On the outer face of a reel's crank arm, one piece must cover the crank nut, stop it from undoing, and guide the speed-change button and its latch. Heights are from the arm's face.

- Nut: 16 mm across flats, 5 mm high; once tight, it can be turned on by up to 15° to line up.
- Shift rod: up to 6.9 mm in diameter, on the axis.
- Latch: a plate 10 mm wide, from 5.2 to 6.8 mm, sliding along the arm. Its tail is 5.6 mm from the axis; from there it moves 1.5 mm toward the grip and 0.5 mm the other way. It leaves toward the grip, to a tab 14.6 mm out. A 2 mm spring behind the tail ends 11 mm from the axis.
- Button: 17.2 mm across; its underside goes down to 8.3 mm.
- Arm: 23 mm wide, with M2 threads 8 mm either side of its centreline, 13.5 mm from the axis, away from the grip.

Thumb force about 15 N; salt spray; 1,500 a year.

Stopping the nut decides the inside. A recess of twelve round pockets, each 6 mm across, drops over the nut every 30°. The points between the pockets stand at radius 8.72 mm and a full-size nut's corners at 9.24 mm, so that nut can't turn past them. A standard M10 nut may be as small as 17.77 mm across corners, a radius of 8.885 mm, and the points still catch that one by 0.16 mm. A recess made of two hexagons, 17.2 mm across flats, would have its points at 8.90 mm and let it slip past. Made small enough to catch it as well as the pockets do, the hexagons would need a full-size nut to be turned on by up to 18°. The round pockets leave that nut 8.2° of play each way, so it needs at most 30 - 2 × 8.2 = 13.6°, within the 15° allowed.

The body is 25 mm in diameter and 13.5 mm high, turned and milled from 6061-T6, then tumbled and anodised black. Above the nut a slot 10.3 mm wide, open toward the grip, guides the latch, with a narrow groove behind it for the spring. A web about 1 mm thick separates that from the button's bore, 17.4 mm wide, and a 7.2 mm hole passes the rod.

All pockets are cut from the two ends. On the side away from the grip, a 3 mm thick foot reaches out to the M2 threads and flares into the body at radius 3 mm. Its screw heads are countersunk.

The part in FreeCAD (millimetres):

```python
"""Hub housing. The arm's face is at z = -47, and heights from it run toward -z; the grip lies toward +y."""

import math

import FreeCAD as App
import Part
from FreeCAD import Vector

ROD_COLLAR = 7
ARM_T = 5
ARM_Z = -42
HUB_HOUSING_D = 25
HUB_END_Z = -60.5
EAR_T = 3
EAR_R = 3.2
EAR_FLARE = 3
EAR_SCREWS = [(-8, -13.5), (8, -13.5)]
NUT_AF, LATCH_ZS, LATCH_W, LATCH_TAIL, LATCH_SEAT, WEB_Z = 16, (-53.8, -52.2), 10, -5.6, -11, -55
BUTTON_RIM_D = 17.2
ARM_OUT_Z = ARM_Z - ARM_T


def rounds(d, z0, z1):
    return Part.makeCylinder(d / 2, z0 - z1, Vector(0, 0, z1))


def rounded(w, h, r, y, z0, z1):
    box = Part.makeBox(w, h, z0 - z1, Vector(-w / 2, y - h / 2, z1))
    return box.makeFillet(r, [e for e in box.Edges if abs(e.tangentAt(e.FirstParameter).z) > 0.9])


LATCH_SPRING_D, LATCH_HOLE, LATCH_SPARE = 2, ROD_COLLAR + 0.2, 0.5  # it can be pressed LATCH_SPARE past letting go

housing = rounds(HUB_HOUSING_D, ARM_OUT_Z, HUB_END_Z)
housing = housing.makeChamfer(0.5, [e for e in housing.Edges if e.CenterOfMass.z < HUB_END_Z + 0.01])

(x, y), ears = EAR_SCREWS[1], ARM_OUT_Z - EAR_T
hub_r = HUB_HOUSING_D / 2
flare_end = Vector(hub_r, 0, ears - EAR_FLARE)
flare_start = Vector(hub_r + EAR_FLARE, 0, ears)
flare_in = EAR_FLARE * (1 - math.sqrt(0.5))
outline = Part.makePolygon([
    flare_end,
    Vector(0, 0, ears - EAR_FLARE),
    Vector(0, 0, ARM_OUT_Z),
    Vector(HUB_HOUSING_D, 0, ARM_OUT_Z),
    Vector(HUB_HOUSING_D, 0, ears),
    flare_start,
])
flare = Part.Arc(flare_start, Vector(hub_r + flare_in, 0, ears - flare_in), flare_end).toShape()
flange = Part.Face(Part.Wire(outline.Edges + [flare])).revolve(Vector(0, 0, 0), Vector(0, 0, 1), 360)
housing = housing.fuse(
    flange.common(rounded(2 * (x + EAR_R), 2 * EAR_R - y, EAR_R, y / 2, ARM_OUT_Z, WEB_Z))
).removeSplitter()

# twelve round pockets take the corners of the tightened nut, and the points between them keep it from undoing
NUT_POCKET_D, NUT_POCKET_R = 6, 6.45  # the points stand at radius 8.72, inside the smallest nut's corners
housing = housing.cut(rounds(NUT_AF, ARM_OUT_Z, LATCH_ZS[1]))
pocket = rounds(NUT_POCKET_D, ARM_OUT_Z, LATCH_ZS[1]).translated(Vector(NUT_POCKET_R, 0, 0))
for a in range(0, 360, 30):
    housing = housing.cut(pocket.rotated(Vector(0, 0, 0), Vector(0, 0, 1), a))
housing = housing.removeSplitter()

for tool in (
    rounded(LATCH_W + 0.3, 22, 1.5, LATCH_TAIL - LATCH_SPARE + 11, ARM_OUT_Z, LATCH_ZS[0] - 0.1),
    rounded(LATCH_SPRING_D + 0.4, -LATCH_SEAT, 1, LATCH_SEAT / 2, ARM_OUT_Z, LATCH_ZS[0] - 0.4),
    rounds(LATCH_HOLE, ARM_OUT_Z, HUB_END_Z),
    rounds(BUTTON_RIM_D + 0.2, WEB_Z, HUB_END_Z),
):
    housing = housing.cut(tool)

# 90 degree countersinks
screw_r, head_r, sink_z = 2.2 / 2, 6 / 2, ears - 0.75
screw = Part.Face(Part.makePolygon([
    Vector(0, 0, ARM_OUT_Z),
    Vector(screw_r, 0, ARM_OUT_Z),
    Vector(screw_r, 0, sink_z + head_r - screw_r),
    Vector(head_r, 0, sink_z),
    Vector(head_r, 0, WEB_Z),
    Vector(0, 0, WEB_Z),
    Vector(0, 0, ARM_OUT_Z),
])).revolve(Vector(0, 0, 0), Vector(0, 0, 1), 360)
for x, y in EAR_SCREWS:
    housing = housing.cut(screw.translated(Vector(x, y, 0)))

result = housing.removeSplitter()
Part.show(result)
```
